Design the piece that joins a saw's upright to the pivot of its motor arm. Work from the middle of the upright's top end, a steel tube 80 mm long fore and aft and 50 mm wide.

The pivot axis runs crosswise, 25 mm forward of the datum and 45 mm above it. It sits in a round steel boss, 48 mm in diameter and 64 mm long, centred over the upright. The boss must be held at two places well apart.

A spring 60 mm in diameter hangs with its centre 135 mm behind the datum; stay clear of it. The arm swings 40 mm inboard of the datum.

The boss brings 1.6 kN downward and a twist of 140 N m about the fore-and-aft axis. The saw works outdoors in spray. One per saw, 1,000 a year.

The boss cannot go through the upright itself: 25 mm forward plus its 24 mm radius is 49 mm, and the upright ends at 40. So a short tube lies lengthwise on top and carries the pivot forward.

It is 80 x 50 x 3 mm S235, as wide as the upright, so the side faces line up for welding. Its two side walls hold the boss 47 mm apart, centre to centre. The 140 N m and half the downward load put 3.8 kN on one wall, or 26 MPa of bearing on 48 x 3 mm.

The tube is 160 mm long. Its rear end lies 102 mm behind the datum, 3 mm short of the spring. The crosswise hole is 48.2 mm, cut through both walls in line. It leaves 8.9 mm of metal to the front end and 10.9 mm to the top.

The tube is sawn square, welded and powder coated.

The part in CadQuery (millimetres):

```python
"""Post head. Origin: middle of the tube's rear end, 102 mm behind the datum and 40 mm above it; z points forward, x up.

POST_HEAD_X, POST_HEAD_Z and PIVOT are places in the whole saw, where x points forward and z up.
"""

import cadquery as cq

POST = (80, 50, 3)
POST_HEAD_X, POST_HEAD_L, POST_HEAD_Z = -557, 160, 1115
PIVOT = cq.Vector(-430, 0, 1120)
BOSS_D = 48


def box_tube(section, length):
    width, height, wall = section
    outer = (
        cq.Workplane("XY")
        .box(width, height, length, centered=(True, True, False))
        .edges("|Z")
        .fillet(2 * wall)
    )
    inner = (
        cq.Workplane("XY")
        .box(width - 2 * wall, height - 2 * wall, length, centered=(True, True, False))
        .edges("|Z")
        .fillet(wall)
    )
    return outer.cut(inner)


pivot_hole = (
    cq.Workplane("XZ", origin=(PIVOT.z - POST_HEAD_Z, 0, PIVOT.x - POST_HEAD_X))
    .circle((BOSS_D + 0.2) / 2)
    .extrude(POST[1], both=True)
)

head = box_tube(POST, POST_HEAD_L).cut(pivot_hole)

result = head
```
